Please design the hinge pin for a hand-operated clip on a pool robot. Measure from the outer face of the first lug, where the pin goes in.

- Two lugs of the moulded tray, 2.7 mm thick, 34.0 mm over their outer faces.
- Bore in the first lug 4.7 mm, in the second 4.0 mm.
- Between them sits the clip, 27.5 mm wide, with a 4.75 mm bore; it turns through 194° on the pin.

The clip pulls across the pin with 16 N when the robot is lifted full of water. The pin must go in by hand from one side, with no second part, and stay in. It lives in chlorinated water and sun. Production needs 200,000 a year.

The load is small: 16 N over two lugs is 8 N each, about 1 MPa of shear even at the split end. Bending is the greater: 16 N at mid-span, over 31.3 mm between the lugs' centres, makes 125 N mm, or 13 MPa in the 4.6 mm shank, against a yield of about 60 MPa for acetal. Staying in place and resisting water matter more, so this is a moulded acetal snap pin instead of a metal one with a clip. Plain acetal turns brittle in sun, so the grade must be a UV-stabilised copolymer, which also stands a pool's chlorine better than the homopolymer.

A 4.6 mm shank carries the clip. It steps down to 3.9 mm for the second lug, so the barbs pass the first lug and the clip almost unsqueezed. The head is 5.6 mm across and 1.2 mm thick.

Two barbs catch 34.3 mm from the head, leaving 0.3 mm of end play. They measure 4.7 mm across against a 4.0 mm bore. A slot at least 1 mm wide splits the end, so the halves can close by the 0.7 mm they need.

The mould parts along the axis, through both barbs, and needs no slide.

The part in build123d (millimetres):

```python
"""Clip pin. The head's underside lies on z = 0; two barbs snap behind the far lug."""

from build123d import *

DRAFT = 1
CLIP_W = 27.5
CLIP_PIN_D = 4.6
NOTCH_W = 28.5
LUG_T = 2.8
CLIP_PIN_NECK_D, CLIP_PIN_HEAD_D, CLIP_PIN_HEAD_H, CLIP_PIN_Y = 3.9, 5.6, 1.2, NOTCH_W / 2 + LUG_T + 0.05
CLIP_PIN_BARB, CLIP_PIN_TIP, CLIP_PIN_SLOT = 0.4, 1.8, 4.8  # the tip is split, not bored, so that its barbs can give


def outline(plane, *corners):
    """A polygon on a plane; a corner with a third number is rounded to that radius."""
    points = [corner[:2] for corner in corners]
    anticlockwise = sum(a[0] * b[1] - a[1] * b[0] for a, b in zip(points, points[1:] + points[:1])) > 0
    with BuildSketch(plane) as sketch:
        Polygon(*(points if anticlockwise else points[::-1]), align=None)
        for u, v, *radius in corners:
            if radius:
                fillet(sketch.vertices().sort_by_distance((u, v, 0))[0], *radius)
    return sketch.sketch


def section(*corners):
    """A profile of corners (r, z), to be revolved about Z."""
    return outline(Plane.XZ, *corners)


def mirrored(*corners):
    """The corners of a half outline, followed by their images across its second axis."""
    return [*corners, *[(-u, *rest) for u, *rest in reversed(corners)]]


def level(z):
    return Plane.XY.offset(z)


def drafted(sketch, amount, angle=DRAFT, both=False):
    """A sketch extruded with mould draft, so that it narrows away from its plane; its faces stay planes and cones."""
    with BuildPart() as solid:
        for face in sketch.faces():
            plane = Plane(face)
            ahead = Solid.extrude_taper(plane.to_local_coords(face), (0, 0, abs(amount)), angle)
            behind = ahead.mirror(Plane.XY)
            add([plane.location * prism for prism in ([ahead, behind] if both else [ahead if amount > 0 else behind])])
    return solid.part


r, neck, head = CLIP_PIN_D / 2, CLIP_PIN_NECK_D / 2, CLIP_PIN_HEAD_D / 2
shoulder, catch = -CLIP_PIN_Y - CLIP_W / 2, -2 * CLIP_PIN_Y - 0.1
with BuildSketch(level(catch)) as barbs:
    SlotCenterToCenter(2 * CLIP_PIN_BARB + 0.1, CLIP_PIN_NECK_D - 0.1, rotation=90)
with BuildPart() as pin:
    revolve(section((0, catch), (neck, catch), (neck, shoulder), (r, shoulder + 0.6), (r, 0), (head, 0), (head, CLIP_PIN_HEAD_H, 0.5), (0, CLIP_PIN_HEAD_H)), Axis.Z)
    add(drafted(barbs.sketch, -CLIP_PIN_TIP, 18))
    extrude(outline(Plane.YZ, *mirrored((0.7, catch - CLIP_PIN_TIP), (0.5, catch + CLIP_PIN_SLOT))), head, both=True, mode=Mode.SUBTRACT)

result = pin.part
```
